- One sheet of one stator tooth. Twelve separate teeth, wound in the open, close into a ring round a ten-pole rotor that turns at up to 5,000 rpm.
- Datum: the motor's axis, with the tooth along x.
- Ring: 38.08 outside, for a heated frame to shrink on; bore 19.2; stacks 34 long. The sheet that ends each stack is a separate part.
- An insulator at each end stands on two 0.94 mm pegs at x 17.5, y ±2.6.
- A 1.5 mm pin in the frame reaches in to radius 18.2 and sets the ring's angle.
- The coil has 90 turns of 0.3 mm wire, over film 0.125 thick.
- Stacks must reach the winder in one piece, and the teeth must line up when closed.
- 40.2 million sheets a year.

At 5,000 rpm ten poles give 5 × 5,000/60 = 417 Hz, so the iron must be thin and insulated. I take 0.5 mm electrical steel, stamped in a progressive die; 40 million sheets a year allow no other process.

Each sheet is a twelfth of the ring: yoke, a 2.6 mm tooth and a 4 mm shoe. Neighbouring shoes leave a mouth of 1.0 mm, which can be narrow because no winding needle passes it.

Two round pegs, half-sheared 0.25 mm high, press into the next sheet with 0.02 mm of grip, so the die delivers a whole stack. A tongue of 0.4 mm radius on one joint and a groove with 0.02 mm of play on the other line up the teeth.

The back has a keyway 1.6 mm wide, down to radius 18, for the frame's pin. Two 1 mm holes take the insulators' pegs. Slot corners have a 0.4 mm radius, round which the film can fold.

CAD program (build123d, mm):

```python
"""Stator lamination. Two half-sheared pegs press into the pits of the next sheet."""

import math
from build123d import *

STATOR_D = 38
DOWEL_D = 1.5
TEETH = 12
SHEET_T = 0.5
SHRINK = 0.08  # interference in the frame's H7 seat, on the diameter, which still grips at rated heat; the closed ring is gauged within 0.02
AIR_GAP = 0.4
YOKE_X, TOOTH_W = 16.4, 2.6
SHOE_X, SHOE_TIP_X, SHOE_W = 10.6, 10.1, 4
SLOT_R = 0.4
TONGUE_AT, TONGUE_R, TONGUE_PLAY = 18, 0.4, 0.02
KEYWAY_X, KEYWAY_W = 18, DOWEL_D + 0.1  # in the back of each tooth
PEG_X = 17.5
PEG_Y = 2.6
PEG_HOLE = 1
INTERLOCK_X, INTERLOCK_D, INTERLOCK_H, INTERLOCK_GRIP = (12.4, 16.5), 1, 0.25, 0.02
CORE_D = 14.2
MAGNET_T = 2
BOND = 0.1  # elastic adhesive, cured hot, which takes up what the steel grows more than the magnet
MAGNET_BORE = CORE_D + 2 * BOND
ROTOR_D = MAGNET_BORE + 2 * MAGNET_T
STATOR_BORE = ROTOR_D + 2 * AIR_GAP  # the front bearing passes through it


def polar(r, angle):
    return r * math.cos(math.radians(angle)), r * math.sin(math.radians(angle))


def tan(angle):
    return math.tan(math.radians(angle))


PEGS = [(PEG_X, side * PEG_Y) for side in (-1, 1)]
INTERLOCKS = [(x, 0) for x in INTERLOCK_X]


def discs(places, d):
    with BuildSketch() as face:
        with Locations(*places):
            Circle(d / 2)
    return face.sketch


def stator_keyway():
    with BuildSketch() as face:
        with Locations((KEYWAY_X, 0)):
            RectangleRounded(2 * KEYWAY_W, KEYWAY_W, SHEET_T / 2, align=(Align.MIN, Align.CENTER))
    return face.sketch


def tooth_outline():
    """One twelfth of the stator: yoke with tongue, groove and keyway, tooth, and shoe."""
    half, outer, bore = 180 / TEETH, (STATOR_D + SHRINK) / 2, STATOR_BORE / 2
    flank = [(YOKE_X, YOKE_X * tan(half)), (YOKE_X, TOOTH_W / 2), (SHOE_X, TOOTH_W / 2), (SHOE_TIP_X, SHOE_W / 2), (math.sqrt(bore**2 - SHOE_W**2 / 4), SHOE_W / 2)]
    other = [(x, -y) for x, y in flank]
    with BuildSketch() as face:
        with BuildLine():
            Polyline(polar(outer, half), *flank)
            ThreePointArc(flank[-1], (bore, 0), other[-1])
            Polyline(polar(outer, -half), *other)
            ThreePointArc(polar(outer, -half), (outer, 0), polar(outer, half))
        make_face()
        fillet([v for v in face.vertices() if abs(abs(v.Y) - TOOTH_W / 2) < 0.001], SLOT_R)
        add(discs([polar(TONGUE_AT, half)], 2 * TONGUE_R))
        add(discs([polar(TONGUE_AT, -half)], 2 * (TONGUE_R + TONGUE_PLAY)), mode=Mode.SUBTRACT)
        add(stator_keyway(), mode=Mode.SUBTRACT)
    return face.sketch


with BuildPart() as lamination:
    extrude(tooth_outline(), SHEET_T)
    with Locations(*PEGS):
        Hole(PEG_HOLE / 2)
    extrude(discs(INTERLOCKS, INTERLOCK_D + INTERLOCK_GRIP), SHEET_T + INTERLOCK_H)
    extrude(discs(INTERLOCKS, INTERLOCK_D), INTERLOCK_H, mode=Mode.SUBTRACT)

result = lamination.part
```
